At the tail of the robot stands a slim box for a customer's controller. We need the half that carries things: the other half is a front with two end walls, already settled, that closes against it.

Measure from the box's front lower left corner, on the rear deck.
- Outside the box is 273 wide, 62 deep and 292 high.
- The controller, 3.2 kg, hangs on the rear wall from M5 holes at (75, 42), (205, 42) and (205, 252).
- Four spacers between front and rear stand at (246, 31), (246, 153), (150, 214) and (150, 274), also M5.
- A column inside takes a radio post's load down to the deck, through four M8 screws at 17 and 39 across, 12 and 40 deep.
- A bar for two whip aerials sits behind the rear wall, on M4 screws at 64.5 and 108.5 across, 276 up.

Rain and vibration; 100 a year.

Floor, rear wall and roof can be one sheet with two bends, which leaves no seam along the rear edges of floor and roof. I cut it from 3 mm 5052, an alloy that bends cold without cracking, and fold both flanges the same way over an inside radius of 4.

The 62 mm flanges are the full depth of the box, so the front slips between floor and roof and its seams can be sealed.

All 13 holes are cut in the flat: four of 9 mm in the floor, and in the rear wall seven of 5.5 and two of 4.5. The floor is clamped between column and deck by the M8 screws. Most of the post's load passes straight through it, so the sheet carries little more than the controller and the aerials.

CAD program (CadQuery, mm):

```python
"""Box back. The box's front lower left corner lies at (305, -130, 408); x runs across, y to the rear and z up."""

import cadquery as cq

SKIN, SKIN_BEND = 3, 4
DECK_TOP = 408
BOX_X, BOX_Y, BOX_Z = (305, 578), (-130, -68), (DECK_TOP, 700)
COLUMN_X = (313, 353)
WHIP_X = (353, 430)
AERIAL_BAR = (680, 688)
CLEARANCE = {3: 3.4, 4: 4.5, 5: 5.5, 6: 6.6, 8: 9, 10: 11}


def grid(xs, ys):
    return [(x, y) for x in xs for y in ys]


def pair(half, middle=0):
    return middle - half, middle + half


BOX_FOOT_SPOTS = grid((322, 344), (-118, -90))
PANEL_SPOTS, POST_PLATE_SPOTS = grid((342, 551), (439, 561)), grid((320, 342, 455), (622, 682))
BOX_POST_SPOTS = [(x, z) for x, z in PANEL_SPOTS + POST_PLATE_SPOTS if x > COLUMN_X[1]]
MODULE_SPOTS = [(380, 450), (510, 450), (510, 660)]
AERIAL_BAR_SPOTS = [(x, sum(AERIAL_BAR) / 2) for x in pair(22, sum(WHIP_X) / 2)]

WIDTH, DEPTH, HEIGHT = BOX_X[1] - BOX_X[0], BOX_Y[1] - BOX_Y[0], BOX_Z[1] - BOX_Z[0]

inside = (
    cq.Workplane("XY", origin=(BOX_X[0], BOX_Y[0], BOX_Z[0] + SKIN))
    .box(WIDTH, DEPTH - SKIN, HEIGHT - 2 * SKIN, centered=False)
    .edges("|X and >Y")
    .fillet(SKIN_BEND)
)
part = (
    cq.Workplane("XY", origin=(BOX_X[0], BOX_Y[0], BOX_Z[0]))
    .box(WIDTH, DEPTH, HEIGHT, centered=False)
    .edges("|X and >Y")
    .fillet(SKIN_BEND + SKIN)
    .cut(inside)
)

foot_holes = (
    cq.Workplane("XY", origin=(0, 0, DECK_TOP))
    .pushPoints(BOX_FOOT_SPOTS)
    .circle(CLEARANCE[8] / 2)
    .extrude(SKIN)
)
back_holes = (
    cq.Workplane("XZ", origin=(0, BOX_Y[1], 0))
    .pushPoints(BOX_POST_SPOTS + MODULE_SPOTS)
    .circle(CLEARANCE[5] / 2)
    .extrude(SKIN)
)
aerial_bar_holes = (
    cq.Workplane("XZ", origin=(0, BOX_Y[1], 0))
    .pushPoints(AERIAL_BAR_SPOTS)
    .circle(CLEARANCE[4] / 2)
    .extrude(SKIN)
)

result = part.cut(foot_holes).cut(back_holes).cut(aerial_bar_holes)
```
